Body of a servo motor, 3,000 a year. Stations run rearward from the front joint face; sockets at 180°.
- Front: 54 mm spigot, 3 mm long; face O-ring on a 72 mm circle.
- 64 mm circle: four M3 x 75 screws, first at 45°, heads at 55.5; 3 mm dowel at 90°.
- Stator: 53 mm across, 13.5 to 43.5, bonded. Two ears, 6.4 mm apart, key it at 0°.
- Rear bearing: 22 x 7 at 46 to 53, then a 1.2 mm wave washer.
- M3 threads at 22 mm radius, 57.5: encoder 90° and 270°, standoff 180°, earth 240°.
- Two cable sockets: 25.6 mm square, centred at 47, 13 mm each side of the axis, 38 mm out; M2.5 on 19.8 mm squares. Stator leads pass rearward near 150° and 210°.
- Cover: joint at 60.5, 60 mm pilot, three M2.5 on a 68 mm circle, first at 0°; 1 mm gasket, 72.4 mm across, squeezed to 0.8 mm.
- Rotor gap 0.5 mm; 40 W of heat; IP65; light.

Stator and rear bearing must share an axis to keep a 0.5 mm gap, so I put both in one piece with the rear shield cast in, and bore them in one holding. Die casting in A380 gives ribs, shield, posts and socket pad in one shot; milling them from bar would cost far more at 3,000 a year. The alloy is light and carries the heat out.

Two die halves and a slide at each end form it. The front room has 1.2° of draft, the rear 3°, and the machined faces have 0.5 mm of stock. The wall is 2.6 mm at the front.

Ten ribs, bored to 53 mm, grip the stator and lead its heat out. The screws pass between them, and there are none at 150° and 210°, where the leads run. The rib at 0° fits between the stator's ears.

The shield is 3.3 mm thick, with two windows for leads. A groove in the bearing seat takes an O-ring, which stops the sliding bearing from creeping round.

The model, in build123d:

```python
"""Motor housing.

The stations in this program count from the actuator's output face, 58.5 mm ahead of the front joint face (MOTOR_Z).
The finished model has its z = 0 on the front joint face, and z runs rearward.
"""

import math
from build123d import *

MOTOR_Z = 58.5
EASE_Z = 104
SEAM_Z = 119
BODY_D = 75
SEAM_D = 74
LEAD, BREAK = 0.5, 0.3  # lead-in chamfer, broken edge
LOOSE_SEAT_PLAY = 0.01
PILOT_GLAND_W = 1.3
TIE_PCD = 64
TIE_HOLE = 3.4
TIE_SEAT_D = 6
TIE_ANGLES = (45, 135, 225, 315)
DOWEL_ANGLE = 90
DOWEL_HOLE = 3.1
DOWEL_DEPTH = 5.5
SPIGOT_D = 54
LOOSE_OD = 22
LOOSE_W = 7
LOOSE_Z = 104.5
CREEP_GLAND_D, CREEP_GLAND_Z = 23.7, LOOSE_Z + (LOOSE_W - PILOT_GLAND_W) / 2  # an O-ring, squeezed 15%, lets the 608 slide and keeps it from creeping round
WAVE_H = 1.2
STACK_Z, SHEETS, SHEET_T = 72, 60, 0.5
STACK_L = SHEETS * SHEET_T
STACK_END_Z = STACK_Z + STACK_L
STATOR_D = 53
STOCK, CAST_FILLET = 0.5, 0.6  # on the machined faces of the die castings, in their inside corners
PAD_X, PAD_W, PAD_L, PAD_CORNER, PAD_BLEND, PAD_SIDE_DRAFT, PAD_END_DRAFT = 38, 52, 25.6, 1.5, 2, 6, 1.5
SOCKET_Y, SOCKET_Z = 13, 105.5
MOULD_LINE_W, MOULD_LINE_H = 2, 0.15
ROOM_D, ROOM_DRAFT, RIB_W, RIB_TIP_R, RIB_FILLET = 69.9, 1.2, 4.2, 26.1, 2.2  # at the front face
RIB_ANGLES = (0, 30, 60, 90, 120, 180, 240, 270, 300, 330)  # they carry the stator
PAD_RIB_W, PAD_RIB_X = 9.4, 31.4  # takes the inner socket screws
SHIELD_Z, SHIELD_END_Z, TIE_SEAT_Z = 111, 114.3, 114  # the rear bearing shield is cast in
TIE_BOSS_Z, TIE_BOSS_R, TIE_BOSS_W, TIE_BOSS_ARC, TIE_BOSS_STARTS = 108, 33.5, 9.2, 10, (45, 125, 225, 305)  # from each tie screw to the rib beside it
REAR_ROOM_D, REAR_DRAFT = 68.6, 3
HUB_D, HUB_Z, HUB_END_Z, HUB_HOLE = 27.6, 104, 115, 17.4
WAY_W, WAY_L, WINDOW_X, WINDOW_Y, WINDOW_D = 13, 16, 23.3, 12.5, 13  # for the leads
POST_R, POST_D, ENCODER_Z, ENCODER_ANGLES, EARTH_ANGLE, STANDOFF_ANGLE, POST_THREAD = 22, 7, 116, (90, 270), 240, 180, 3
POST_ANGLES = (*ENCODER_ANGLES, EARTH_ANGLE, STANDOFF_ANGLE)
COVER_BOSS_W, COVER_PILOT_D = 7, 60
GASKET_D = 72.6
GASKET_SEAT = 0.8
SMALL_THREAD = 2.5
SOCKET_THREAD_DEPTH = 4.8
COVER_THREAD_DEPTH = 6
COVER_PCD = 68
COVER_SCREWS = 3
LABEL_Z = 108.8
SOCKET_HOLES = 19.8
LOOSE_SEAT = LOOSE_OD + LOOSE_SEAT_PLAY


def gland(d, floor_d, z):
    """The corners of an O-ring's groove in a round face."""
    return [(d, z), (floor_d, z), (floor_d, z + PILOT_GLAND_W), (d, z + PILOT_GLAND_W)]


MOTOR_FRONT_BORE = [(SPIGOT_D, MOTOR_Z, LEAD), (SPIGOT_D, STACK_Z - 3), (STATOR_D, STACK_Z - 1), (STATOR_D, STACK_END_Z)]
MOTOR_BEARING_BORE = [(LOOSE_SEAT, HUB_Z, LEAD), *gland(LOOSE_SEAT, CREEP_GLAND_D, CREEP_GLAND_Z), (LOOSE_SEAT, LOOSE_Z + LOOSE_W + WAVE_H)]
MOTOR_REAR_BORE = [(COVER_PILOT_D, ENCODER_Z), (COVER_PILOT_D, SEAM_Z - GASKET_SEAT, BREAK), (GASKET_D, SEAM_Z - GASKET_SEAT), (GASKET_D, SEAM_Z)]
PITCH = {2.5: 0.45, 3: 0.5, 4: 0.7, 5: 0.8, 6: 1}
BASE = (Align.CENTER, Align.CENTER, Align.MIN)


def polar(r, angle):
    return r * math.cos(math.radians(angle)), r * math.sin(math.radians(angle))


def corners(outside, bore=None):
    """The closed half section as (diameter, station), with its chamfers; without a bore it is solid to the axis."""
    loop = [*outside, *reversed(bore or [(0, outside[0][1]), (0, outside[-1][1])])]
    points = []
    for before, (d, z, *size), after in zip(loop[-1:] + loop, loop, loop[1:] + loop[:1]):
        for other in (before, after) if size else ():
            share = size[0] / math.hypot((other[0] - d) / 2, other[1] - z)
            points.append((d + (other[0] - d) * share, z + (other[1] - z) * share))
        points += [] if size else [(d, z)]
    return points


def half_section(outside, bore=None, datum=0):
    """The sketch that a turned piece is revolved from; the station datum becomes its z = 0."""
    with BuildSketch(Plane.XZ, mode=Mode.PRIVATE) as section:
        with BuildLine():
            Polyline([(d / 2, z - datum) for d, z in corners(outside, bore)], close=True)
        make_face()
    return section.sketch


def bored_out(bore, datum):
    """The section of what a boring bar takes out: its chamfers open outward."""
    wide = max(corner[0] for corner in bore) + 4
    edge = [p for p in corners([(wide, bore[0][1]), (wide, bore[-1][1])], bore) if p[0] < wide]
    return half_section(edge[::-1], datum=datum)


def drill_depth(d, depth):
    """How deep the full diameter of the tap drill goes under a thread of that depth."""
    return depth + 2.5 * PITCH[d]


def blind_hole(d, depth, drill_d=None, drilled=None):
    """A tapped or reamed hole from z = 0 down, over its drilled hole and the drill's 140 degree point."""
    drill_d, drilled = drill_d or d - PITCH[d], drilled or drill_depth(d, depth)
    point = drill_d / 2 * math.tan(math.radians(20))
    with BuildPart(mode=Mode.PRIVATE) as hole:
        revolve(half_section([(drill_d, -drilled), (drill_d, -depth), (d, -depth), (d, -0.2), (d + 0.4, 0)], [(0, -drilled - point), (0, 0)]), Axis.Z)
    return hole.part


def drilled_hole(d, depth):
    with BuildPart(mode=Mode.PRIVATE) as hole:
        revolve(half_section([(d, -depth), (d, -0.2), (d + 0.4, 0)], [(0, -depth - d / 2 * math.tan(math.radians(20))), (0, 0)]), Axis.Z)
    return hole.part


def spots(r, angles, z, facing=1):
    """Places on a circle; facing -1 turns them toward the output."""
    return [Location((*polar(r, a), z), (0 if facing > 0 else 180, 0, 0)) for a in angles]


def around(count, first=0):
    return [first + 360 / count * k for k in range(count)]


def skin_outline(front, rear):
    return [(BODY_D, front), (BODY_D, EASE_Z), (SEAM_D, SEAM_Z), (SEAM_D, rear)]


def motor_skin():
    """The outside of the die casting, with stock on both ends and on the socket pad."""
    middle = SOCKET_Z - MOTOR_Z
    with BuildPart(mode=Mode.PRIVATE) as skin:
        revolve(half_section(skin_outline(MOTOR_Z - STOCK, SEAM_Z + 2 * PAD_BLEND), datum=MOTOR_Z), Axis.Z)
        for depth in (-STOCK, PAD_X / 2):
            with BuildSketch(Plane((depth - PAD_X, 0, middle), x_dir=(0, 1, 0), z_dir=(1, 0, 0))):
                RectangleRounded(PAD_W + 2 * depth * math.tan(math.radians(PAD_SIDE_DRAFT)), PAD_L + 2 * depth * math.tan(math.radians(PAD_END_DRAFT)), PAD_CORNER)
        loft(ruled=True)
        fillet([e for e in skin.edges(Select.NEW) if e.center().X < -PAD_X / 2], PAD_BLEND)
        split(bisect_by=Plane.XY.offset(SEAM_Z + STOCK - MOTOR_Z), keep=Keep.BOTTOM)
        for angle in (90, 270):  # the die's parting leaves a low ridge, which runs out where the body eases
            for z, sunk in ((MOTOR_Z - STOCK, 0), (EASE_Z - 1, 0), (LABEL_Z - 1, 0.5)):
                with BuildSketch(Plane.XY.offset(z - MOTOR_Z)), PolarLocations(BODY_D / 2 - sunk, 1, angle):
                    Polygon((MOULD_LINE_H, 0), (-MOULD_LINE_H, MOULD_LINE_W), (-1, 0), (-MOULD_LINE_H, -MOULD_LINE_W), align=None)
            loft(ruled=True)
    return skin.part


def motor_front_room():
    """The stator's room between its ribs, and the cored bearing seat."""
    hub = HUB_Z - MOTOR_Z
    with BuildPart(mode=Mode.PRIVATE) as room:
        with BuildSketch(Plane.XY.offset(-STOCK)) as section:
            Circle(ROOM_D / 2)
            with Locations([Rot(0, 0, a) * Pos(RIB_TIP_R, 0) for a in RIB_ANGLES]):
                Rectangle(ROOM_D / 4, RIB_W, align=(Align.MIN, Align.CENTER), mode=Mode.SUBTRACT)
            with Locations((-PAD_RIB_X, 0)):
                Rectangle(ROOM_D / 4, PAD_RIB_W, align=(Align.MAX, Align.CENTER), mode=Mode.SUBTRACT)
            fillet([v for v in section.vertices() if math.hypot(v.X, v.Y) > ROOM_D / 2 - 0.1], RIB_FILLET)
            fillet([v for v in section.vertices() if abs(v.X + PAD_RIB_X) < 0.01 and abs(v.Y) < RIB_W], 1.5)
        extrude(amount=SHIELD_Z - MOTOR_Z + STOCK, taper=ROOM_DRAFT)
        fillet(room.faces().sort_by(Axis.Z)[-1].edges(), CAST_FILLET)
        for start in TIE_BOSS_STARTS:
            with BuildSketch(Plane.XY.offset(TIE_SEAT_Z - MOTOR_Z)):
                SlotArc(Edge.make_circle(TIE_BOSS_R, start_angle=start, end_angle=start + TIE_BOSS_ARC), TIE_BOSS_W)
            extrude(amount=TIE_SEAT_Z - TIE_BOSS_Z, dir=(0, 0, -1), taper=REAR_DRAFT, mode=Mode.SUBTRACT)
        revolve(half_section([(HUB_D, hub - STOCK), (HUB_D + 0.6, SHIELD_Z - 1 - MOTOR_Z), (HUB_D + 2.6, SHIELD_Z - MOTOR_Z)]), Axis.Z, mode=Mode.SUBTRACT)
        revolve(half_section([(LOOSE_OD - 0.8, HUB_Z - STOCK), (LOOSE_OD - 1.6, MOTOR_BEARING_BORE[-1][1] - STOCK)], datum=MOTOR_Z), Axis.Z)
    return room.part


def motor_rear_room():
    """The encoder's room behind the shield, with the two windows and the shaft's hole."""
    shield, depth = SHIELD_END_Z - MOTOR_Z, SEAM_Z + STOCK - SHIELD_END_Z
    with BuildPart(mode=Mode.PRIVATE) as room:
        with BuildSketch(Plane.XY.offset(shield + depth).reverse()) as section:
            Circle(REAR_ROOM_D / 2)
            with PolarLocations(COVER_PILOT_D / 2 - 0.4, COVER_SCREWS):
                RectangleRounded(ROOM_D / 4, COVER_BOSS_W, 1, align=(Align.MIN, Align.CENTER), mode=Mode.SUBTRACT)
            with Locations((0.6 - PAD_RIB_X, 0)):
                RectangleRounded(ROOM_D / 4, PAD_RIB_W + 1.6, 1, align=(Align.MAX, Align.CENTER), mode=Mode.SUBTRACT)
            fillet([v for v in section.vertices() if math.hypot(v.X, v.Y) > REAR_ROOM_D / 2 - 0.1], 1.2)
        extrude(amount=depth, taper=REAR_DRAFT)
        fillet(room.faces().sort_by(Axis.Z)[0].edges(), CAST_FILLET)
        revolve(half_section([(HUB_D + 1.6, SHIELD_END_Z), (HUB_D - 1, HUB_END_Z)], datum=MOTOR_Z), Axis.Z, mode=Mode.SUBTRACT)
        with Locations(spots(POST_R, POST_ANGLES, shield)):
            Cone(POST_D / 2 + 0.4, POST_D / 2, ENCODER_Z + STOCK - SHIELD_END_Z, align=BASE, mode=Mode.SUBTRACT)
        fillet([wire.edge() for wire in room.faces().sort_by(Axis.Z)[0].inner_wires()], CAST_FILLET)
        with Locations([(-WINDOW_X, side * WINDOW_Y, SHIELD_Z - MOTOR_Z) for side in (-1, 1)]):
            Cone(WINDOW_D / 2 - 0.2, WINDOW_D / 2, SHIELD_END_Z - SHIELD_Z, align=BASE)
        revolve(half_section([(HUB_HOLE, MOTOR_BEARING_BORE[-1][1] - STOCK), (HUB_HOLE + 0.4, HUB_END_Z)], datum=MOTOR_Z), Axis.Z)
    return room.part


def socket_ways():
    with BuildPart(mode=Mode.PRIVATE) as ways:
        with BuildSketch(Plane((-PAD_X - STOCK, 0, SOCKET_Z - MOTOR_Z), x_dir=(0, 1, 0), z_dir=(1, 0, 0))), Locations((-SOCKET_Y, 0), (SOCKET_Y, 0)):
            SlotOverall(WAY_L, WAY_W, rotation=90)
        extrude(amount=PAD_X + STOCK - WINDOW_X, taper=2)
    return ways.part


SOCKET_SCREWS = [(side * SOCKET_Y + dy * SOCKET_HOLES / 2, SOCKET_Z + dz * SOCKET_HOLES / 2) for side in (1, -1) for dy in (-1, 1) for dz in (-1, 1)]  # y, station

length = SEAM_Z - MOTOR_Z
with BuildPart() as housing:
    add(motor_skin())
    for room in (motor_front_room(), motor_rear_room(), socket_ways()):
        add(room, mode=Mode.SUBTRACT)
    with Locations((-PAD_X, 0, 0)):  # both ends and the pad are faced
        Box(2 * BODY_D, 2 * BODY_D, length, align=(Align.MIN, Align.CENTER, Align.MIN), mode=Mode.INTERSECT)
    for bore in (MOTOR_FRONT_BORE, MOTOR_BEARING_BORE, MOTOR_REAR_BORE):
        revolve(bored_out(bore, MOTOR_Z), Axis.Z, mode=Mode.SUBTRACT)
    with Locations((0, 0, HUB_Z - 1 - MOTOR_Z)):
        Cylinder(HUB_D / 2 + 1, 1, align=BASE, mode=Mode.SUBTRACT)
    with Locations(spots(TIE_PCD / 2, TIE_ANGLES, TIE_SEAT_Z - MOTOR_Z)):
        Cylinder(TIE_SEAT_D / 2, SEAM_Z - TIE_SEAT_Z, align=BASE, mode=Mode.SUBTRACT)
        Hole(TIE_HOLE / 2, TIE_SEAT_Z - TIE_BOSS_Z + 0.5)
    with Locations(spots(POST_R, POST_ANGLES, ENCODER_Z - MOTOR_Z)):
        Hole(POST_THREAD / 2, ENCODER_Z - SHIELD_Z + 0.1)
    with Locations(spots(COVER_PCD / 2, around(COVER_SCREWS), length - GASKET_SEAT)):
        add(blind_hole(SMALL_THREAD, COVER_THREAD_DEPTH), mode=Mode.SUBTRACT)
    with Locations(spots(TIE_PCD / 2, [DOWEL_ANGLE], 0, -1)):
        add(drilled_hole(DOWEL_HOLE, DOWEL_DEPTH), mode=Mode.SUBTRACT)
    with Locations([Location((-PAD_X, y, z - MOTOR_Z), (0, -90, 0)) for y, z in SOCKET_SCREWS]):
        add(blind_hole(SMALL_THREAD, SOCKET_THREAD_DEPTH), mode=Mode.SUBTRACT)

result = housing.part
```
